- A drone's leg, a thin-walled carbon tube of 20 mm diameter, is held at the battery bay between a fixed saddle and this piece.
- Datum: the tube's axis. The saddle's joint face lies 0.3 mm to one side of it, and this piece fills the other side, leaving a 0.6 mm gap so that it can pinch.
- The saddle has two M2.5 threads, 15.5 mm either side of the axis and 6 mm deep. The screws are M2.5 × 8 with 4.5 mm heads.
- The saddle is 38 mm wide and 10 mm thick.
- In a hard landing the tube pushes straight against this piece with 377 N.
- It must spread its grip, since the tube's wall is only 1 mm.
- Rain and spray mist. Four per frame, 800 a year.

Each screw takes half the push, 189 N, and bends the ear beside the tube. From the screw to the ring is a lever of 3.5 mm, so an ear 10 mm wide and 3 mm thick sees 189 × 3.5 / 15 = 44 MPa. The ring's 2 mm wall is weaker. With the push spread evenly round the bore, the lever to the middle of the wall is 4.5 mm, and bending and pull together make 189 × 4.5 / 6.67 + 189 / 20 = 137 MPa. Tightening adds to that, so the screws get 0.2 N m and no more: about 400 N each, or 290 MPa in the wall. Even the sum, 427 MPa, stays below the 500 MPa or so at which 7075-T6 yields. The cap is milled from it to this outline and anodised.

The middle is half a ring with a 20 mm bore and a 2 mm wall. It bears on nearly half the tube's girth over a length of 10 mm, so the thin carbon isn't pressed at a point.

The flat faces stop 0.3 mm short of the tube's axis. The screws therefore pull the cap onto the tube before metal meets metal. With 3 mm of ear and the 0.6 mm gap, an 8 mm screw still has 4.4 mm of thread. Fillets of 1.6 mm join ears and ring, and the outer corners are rounded by 4 mm to match the saddle.

CAD program (build123d, mm):

```python
"""Strut cap."""

from build123d import *

M25_CLEAR = 2.7
LEG_D = 20
CLAMP_H, CLAMP_W, CLAMP_D, CLAMP_GAP, CLAMP_SCREW_Y, CLAMP_EAR_R, CAP_EAR = 10, 38, 24, 0.6, 15.5, 4, 3
BOTH = (1, -1)


def cap_plan():
    with BuildSketch() as plan:
        Circle(CLAMP_D / 2)
        Rectangle(2 * CAP_EAR + CLAMP_GAP, CLAMP_W)
        fillet(plan.vertices().filter_by(lambda v: CAP_EAR < abs(v.Y) < CLAMP_D / 2), 1.6)
        Circle(LEG_D / 2, mode=Mode.SUBTRACT)
        split(bisect_by=Plane.YZ.offset(CLAMP_GAP / 2))
    return plan.sketch


plan = cap_plan()
with BuildPart() as cap:
    extrude(plan, amount=CLAMP_H / 2, both=True)
    fillet(cap.edges().filter_by(Axis.X).filter_by(lambda e: abs(e.center().Y) > CLAMP_SCREW_Y), CLAMP_EAR_R)
    with Locations([Plane.YZ * Pos(s * CLAMP_SCREW_Y, 0) for s in BOTH]):
        Hole(M25_CLEAR / 2)

result = cap.part
```
